- Carries two rope drums, a chain sprocket and an overspeed brake on a hoist that lifts 1,100 kg.
- Datum: mid-length.
- Bearings: bore 100 mm, at ±750 mm, held by set screws; their inner rings end at ±816.
- Drum hubs, bore 100, centred at ±215 and ±645. Sprocket hub from −154 to −64, its key centred at −102. Brake rotor centred at 95. Each takes a parallel key 28 × 16 × 70.
- Rope: 5.4 kN downward on each drum, anywhere from 247 to 525 mm from the datum.
- Chain: 10.2 kN at −130. Torque: 1,240 N m at the sprocket, 3,000 N m if the brake trips.
- 12 rpm, outdoors. One per machine, 20 a year.

Everything on this shaft has a 100 mm bore, so I keep one diameter from end to end: bright C45 bar at 99.94 mm, sawn to length. Sprocket and brake go on first, then drums and bearings from both ends, with no shoulder in the way.

With the ropes at their innermost the falls bend it with 5.4 × 0.503 = 2.7 kN m, and the chain adds 3.7. Even if both act in one plane, 6.4 kN m gives 65 MPa in the full bar and 74 at a key seat.

Six seats are milled, 28 wide, 70 long and 10 deep, all facing the same way, so the bar is clamped once. At the brake's 3,000 N m a seat's flank, 8 mm high where the bar curves away, bears 60 kN / (42 × 8) = 179 MPa.

The length of 1,636 mm leaves 2 mm beyond each bearing's ring. The ends have 1 mm chamfers for threading on the hubs.

CAD program (CadQuery, mm):

```python
"""Drum shaft."""

import cadquery as cq

SIDES = (-1, 1)
SHAFT_L = 1636
SHAFT_D = 100
SHAFT_CHAMFER = 1
SHAFT_PLAY = 0.06
FLANGE_Y = (215, 645)
BRAKE_Y = 95
KEY_W = 28
KEY_L = 70
KEY_DEPTH = 10
GEAR_H = 200
BED_TOP = 1394
HOIST_AT = (-94.5, -80, BED_TOP + GEAR_H)  # the gearmotor's face; 54 links of chain
HOIST_CHAIN_Y = HOIST_AT[1] - 50
DRUM_KEY_Y = [*(side * y for side in SIDES for y in FLANGE_Y), HOIST_CHAIN_Y + 28, BRAKE_Y]


def key_seats(places):
    """The floors of a shaft's keyways, which face +x."""
    return (
        cq.Workplane("YZ")
        .workplane(offset=SHAFT_D / 2 - KEY_DEPTH)
        .pushPoints([(0, z) for z in places])
        .slot2D(KEY_L, KEY_W, 90)
    )


result = (
    cq.Workplane("XY")
    .cylinder(SHAFT_L, (SHAFT_D - SHAFT_PLAY) / 2)
    .edges("%CIRCLE")
    .chamfer(SHAFT_CHAMFER)
    .cut(key_seats(DRUM_KEY_Y).extrude(KEY_DEPTH))
)
```
